A video transmitter in a drone's belly makes 1.5 W of heat under a metal can. On the ground there is no wind from the rotors, and the heat must reach the belly vents over as wide an area as possible.

Origin: middle of the can; x across, y along.
- Below lies a flat plastic cover with ten vent slots, spread over x ±6.2 and y ±15.5.
- Between cover and can there are 1.2 mm. A soft thermal pad, 14 x 18 x 1 mm, lies against the can and wants to be squeezed by 0.1 to 0.3 mm; this part fills the rest.
- Two round bosses, 3.3 mm across, rise from the cover at (8.4, 14) and (−8.4, −14).
- Free room: x ±11.1, y ±19.4.
- It must not cut the pad, and must not be able to go in wrongly.
- 50,000 a year, at the lowest cost.

The task is to move heat sideways in very little height. Nearly pure aluminium conducts well, costs little and blanks cleanly, so I take 1050-H14 strip. At 0.4 mm thick it leaves the pad 0.8 mm, a squeeze of 0.2 mm.

I fill the room with a plate of 21.6 x 38 mm. That gives about 790 mm² over the vents, three times the pad's 252 mm².

The bosses stand near two opposite corners. Open notches, 3.6 mm wide, run in from the long edges and clear them by nearly 0.2 mm. The outline is the same after half a turn, so either end may go first, while a plate laid face down fouls the bosses and shows the mistake.

There are no bends or holes, so one press stroke makes the part. Corners are rounded, and the blanks are tumbled afterwards to take off the burr that would cut the pad.

The part in build123d (millimetres):

```python
"""Heat spreader."""

import math
from build123d import *

SMALL = (1.4, 1.1, 1.6, 3.1, 3.2)
SPREADER = (21.6, 38, 0.4)
WIFI_SCREWS = [(-8.4, -14), (8.4, 14)]


def tan(degrees):
    return math.tan(math.radians(degrees))


def round_about(corners):
    """Each corner with the unit vectors toward its two neighbours, and its radius."""
    points = [Vector(*c[:2]) for c in corners]
    for k, here in enumerate(points):
        yield here, (points[k - 1] - here).normalized(), (points[(k + 1) % len(points)] - here).normalized(), (*corners[k], 0)[2]


def profile(corners, plane=Plane.XY):
    """A face through corners (x, y) or (x, y, radius)."""
    runs, edges = [], []
    for here, back, on, r in round_about(corners):
        half = back.get_angle(on) / 2
        runs.append([here + back * r / tan(half), here + (back + on).normalized() * (r / math.sin(math.radians(half)) - r), here + on * r / tan(half)] if r else [here])
    for run, following in zip(runs, runs[1:] + runs[:1]):
        edges += [Edge.make_three_point_arc(*run)] if len(run) > 1 else []
        edges.append(Edge.make_line(run[-1], following[0]))
    return plane * Face(Wire(edges))


def spreader_outline():
    """Two notches fit round the bosses of the video module."""
    (w, l, _), (x, y), r = SPREADER, WIFI_SCREWS[1], SMALL[4] / 2 + 0.2
    half = [(w / 2, -l / 2, 1), (w / 2, y - r, 0.5), (x - r, y - r, r - 0.1), (x - r, y + r, r - 0.1), (w / 2, y + r, 0.5), (w / 2, l / 2, 1)]
    return [*half, *((-u, -v, radius) for u, v, radius in half)]


with BuildPart() as spreader:
    extrude(profile(spreader_outline()), SPREADER[2])

result = spreader.part
```
